This rotor pumps at least 150 L/s of nitrogen through a guarded inlet, against 5 mbar of backing pressure. Sizes are in mm, heights from the shaft collar under its hub.

- Shaft: 9.53 across up to 20, then an M6 stud with nut and 14 washer.
- Drag stage, heights −64 to −28: threaded stator with 88.9 bore outside, threaded tower 83.5 across inside.
- Above that the tower is 42 across up to −5, its cap 39 up to −2.
- Five stator discs start at −20.5, −12, −1, 10 and 23.5. They rise 2.7, 3.5, 3.5, 4.7 and 4.7; their holes are 74, 58, 58, 44 and 44.
- Round the discs: bore 104. Ceiling: 37.
- 51,600 rpm, anticlockwise from above; knocks shift it 0.15 sideways, 0.3 axially.
- Storage down to −20 °C.
- Balance adjustable from the inlet.
- 1,500 a year.

Blades catch thin gas but do nothing at 5 mbar, where a molecule flies only 0.066 / 5 = 0.013 mm between collisions. One piece therefore carries six bladed rows and, below them, a smooth sleeve for the drag stage.

Each row has 20 blades, 0.8 mm thick. Their angle falls from 40° at the inlet to 17° at the bottom, trading speed for compression. The body is turned and each passage milled, with a 3 mm cutter in the two lowest rows and 4 mm above. Rows end 0.75 mm under the discs, against 0.3 mm of shift.

The sleeve is 84 mm inside and 88 mm outside. Its hoop stress is 2,810 × 232² = 151 MPa, and speed alone widens its radius by 151 / 71,000 × 43 = 0.09 mm, within the 0.45 mm outer gap.

The 9.5 mm bore is a shrink fit. At −20 °C I estimate 325 MPa there, too much for 6061, hence 7075. Twelve M2.5 holes in the top take balance screws.

The model, in FreeCAD:

```python
"""Rotor. The shaft collar under its hub, from which the brief counts heights, ends at z = 134."""

import FreeCAD as App
import Part
from FreeCAD import Vector

M2_5_D, M2_5_CORE = 2.5, 2.05
RUN_OUT = 2  # drilled beyond a blind thread
LOW, MID, TOP = (8.5, 40, 4.2), (11, 32, 5.9), (13.5, 25, 7.2)  # height of a stage, root radius, height of a blade row
TOP_TILT = 35
STAGES = (LOW, MID, MID, TOP, TOP)
BLADES = ((44.5, 17, 3), (40, 19, 3), (33, 28, 4), (31, 30, 4), (26, 36, 4), (24, 40, 4))  # root radius, angle, the mill that passes there
BALL_MILL = 4  # no thicker at its shank; it rounds the roots of the long blades
TIP_R, BLADE_COUNT, BLADE_T, AXIAL_GAP = 51.25, 20, 0.8, 0.75
STACK_Z = 113.5
INNER_RIM = 3
*DISC_Z, SHOULDER_Z = [STACK_Z + sum(pitch for pitch, _, _ in STAGES[:k]) for k in range(len(STAGES) + 1)]
ROWS = [(z - AXIAL_GAP - blade, z - AXIAL_GAP, *b) for z, (_, _, blade), b in zip((*DISC_Z, SHOULDER_Z), (LOW, *STAGES), BLADES)]
NECKS = [(root - INNER_RIM - 1, a[1], b[0]) for (_, root, _), a, b in zip(STAGES, ROWS, ROWS[1:])]  # hub radius and ends of each gap
BELL_Z, NUT_Z, ROTOR_TOP, NUT_WELL_R = 134, 156, ROWS[-1][1], 11
DRUM_R0, DRUM_R1, DRUM_Z = 42, 44, 72  # the drag sleeve is one piece with the hub
BELL_R, ROOF_Z = 22.5, 109
BELL = [(DRUM_R0, DRUM_Z), (DRUM_R0, ROOF_Z - 2), (DRUM_R0 - 2, ROOF_Z), (BELL_R + 2, ROOF_Z), (BELL_R, ROOF_Z + 2), (BELL_R, BELL_Z - 2), (BELL_R - 2, BELL_Z)]
BALANCE_R, BALANCE_HOLES, BALANCE_TAP, BALANCE_SINK = 16, 12, 7, 5  # upper trim plane: vented screws of graded lengths, tightened dry
HUB_R = 4.75
ROTOR_BORE = [*BELL, (HUB_R, BELL_Z), (HUB_R, NUT_Z), (NUT_WELL_R - 1, NUT_Z), (NUT_WELL_R, NUT_Z + 1), (NUT_WELL_R, ROTOR_TOP)]


def turned(outside):
    profile = [*outside, (0, outside[-1][1]), (0, outside[0][1])]
    points = []
    for r, z in profile:
        point = Vector(r, 0, z)
        if not points or not point.isEqual(points[-1], 1e-7):
            points.append(point)
    if not points[0].isEqual(points[-1], 1e-7):
        points.append(points[0])
    return Part.Face(Part.makePolygon(points)).revolve(Vector(0, 0, 0), Vector(0, 0, 1), 360)


def disc(r, z0, z1):
    return Part.makeCylinder(r, z1 - z0, Vector(0, 0, z0))


def drilled(d, depth, tap, tap_depth, sink):
    """A blind hole down from z = 0, with the drill's point, a thread and a countersink."""
    r = tap / 2
    return turned([(0, -depth - 0.3 * d), (d / 2, -depth), (d / 2, -tap_depth), (r, -tap_depth), (r, r - sink / 2), (sink / 2, 0)])


def around(shape, count):
    return [shape.rotated(Vector(0, 0, 0), Vector(0, 0, 1), 360 * k / count) for k in range(count)]


def passages(root, tilt, cutter):
    """The slots that free the blade on +x, each as its middle's distance from the blade and its floor: one down each flank, and one between the tips of the steep rows."""
    flank = (BLADE_T + cutter) / 2
    return [(flank, root), (-flank, root)] + [(flank + cutter / 2, 1.5 * root)] * (tilt > TOP_TILT)


def milled(offset, floor, cutter):
    r, y = cutter / 2, -TIP_R / 2
    if cutter != BALL_MILL:
        return Part.makeBox(TIP_R, TIP_R, cutter, Vector(floor, y, offset - r))
    low, high = Vector(floor + r, y, offset - r), Vector(floor + r, y, offset + r)
    end = floor + TIP_R
    sides = Part.makePolygon([low, Vector(end, y, offset - r), Vector(end, y, offset + r), high])
    nose = Part.Arc(high, Vector(floor, y, offset), low).toShape()
    return Part.Face(Part.Wire([*sides.Edges, nose])).extrude(Vector(0, TIP_R, 0))


def blade_row(z0, z1, root, tilt, cutter):
    row = disc(TIP_R, z0, z1)
    place = App.Placement(Vector(0, 0, (z0 + z1) / 2), App.Rotation(Vector(1, 0, 0), tilt))
    for offset, floor in passages(root, tilt, cutter):
        slot = milled(offset, floor, cutter).transformed(place.toMatrix())
        row = row.cut(around(slot, BLADE_COUNT)).removeSplitter()
    return row.Solids


drum = disc(DRUM_R1, DRUM_Z, ROWS[0][0])
necks = [disc(*neck) for neck in NECKS]
rows = [solid for row in ROWS for solid in blade_row(*row)]
rotor = drum.multiFuse(necks + rows).removeSplitter()
rotor = rotor.cut(turned(ROTOR_BORE))

hole = drilled(M2_5_CORE, BALANCE_TAP + RUN_OUT, M2_5_D, BALANCE_TAP, BALANCE_SINK)
hole = hole.translated(Vector(BALANCE_R, 0, ROTOR_TOP))
rotor = rotor.cut(around(hole, BALANCE_HOLES))

result = rotor.removeSplitter()
Part.show(result)
```
